The column of a hospital table is clad in overlapping rings that slide up together for service. This is the second ring from the floor, 12 a year.

It fits round the bottom ring, whose outside is 538 mm long and 474 wide in the middle, with flat ends, slightly bowed flanks and corners of 37 mm radius; that ring ends 170 mm above the floor. The third ring wraps round this one, and its lower edge waves between about 127 and 186 mm. At the head end two sensors look out through 24 mm holes in the bottom ring, 112 mm up and 100 mm either side of the middle; they must stay clear. Shoes, mops and disinfectant reach it, but it carries no load beyond the weight of the rings and of the 1.5 kg bellows that stands on the top one.

A ring 1.9 m round is too large to print and hardly worth a forming tool. Instead I cut a flat strip of 4 mm flame-retardant ABS on a CNC router, bend it hot round a form and cement the seam, which faces the foot end. A laser is out: it melts the edge of this plastic and drives poisonous fumes out of it, hydrogen cyanide among them. ABS also bonds to the rings on either side with solvent, so the stack lifts as one sleeve.

The top edge is level at 220 mm. The third ring's edge rises to 186 at most, so at least 34 mm is left for the bond.

The lower edge is a wave, which costs next to nothing on a router. At the head end it stands at 130 mm, 6 above the sensors' holes; toward the foot it falls to about 85. Even at its highest it laps the bottom ring by 40 mm.

Inside, the ring matches the bottom ring's outside, with no gap, so the bent strip is supported all round.

CAD program (CadQuery, mm):

```python
"""Lower tier."""

import math
import cadquery as cq

SHELL_L = 524
SHELL_W = 460
SHELL_CROWN = 30
SHELL_CORNER = 30
TIER_T = 4
LOWER_WAVE = [(-232, 130), (-160, 111), (-70, 86), (30, 94), (232, 85)]
CLAD_GAP = 3  # the cladding stands so far off base and saddle, on the sleeves of its screws


def column_plan(more=0):
    """Flat ends, crowned flanks and round corners, with a short flat between corner and crown."""
    crown = (SHELL_L**2 / 4 + SHELL_CROWN**2) / (2 * SHELL_CROWN)
    lean = math.asin((SHELL_L / 2 - SHELL_CORNER - 20) / crown)
    end = SHELL_L / 2 + more
    peak = SHELL_W / 2 + (crown + more) / math.cos(lean) - crown
    edge = peak - end * math.tan(lean)
    half = [(end, edge), (0, peak), (-end, edge)]
    corners = half + [(-x, -y) for x, y in half]
    return (
        cq.Sketch()
        .polygon(corners + corners[:1])
        .vertices(">X or <X")
        .fillet(SHELL_CORNER + more)
        .reset()
        .vertices(">Y or <Y")
        .fillet(crown + more)
        .reset()
    )


number = 1
edge = LOWER_WAVE
top = 220

side = (
    cq.Workplane("XZ")
    .moveTo(*edge[0])
    .spline(edge[1:], tangents=[(1, 0), (1, 0)], includeCurrent=True)
    .lineTo(SHELL_L, edge[-1][1])
    .lineTo(SHELL_L, top)
    .lineTo(-SHELL_L, top)
    .lineTo(-SHELL_L, edge[0][1])
    .close()
    .extrude(SHELL_W, both=True)
)
outer = cq.Workplane("XY").placeSketch(column_plan(CLAD_GAP + (number + 1) * TIER_T)).extrude(top)
inner = cq.Workplane("XY").placeSketch(column_plan(CLAD_GAP + number * TIER_T)).extrude(top)
slit = cq.Workplane("XY").box(SHELL_L, 0.5, top, centered=(False, True, False))

result = outer.cut(inner).intersect(side).cut(slit)
```
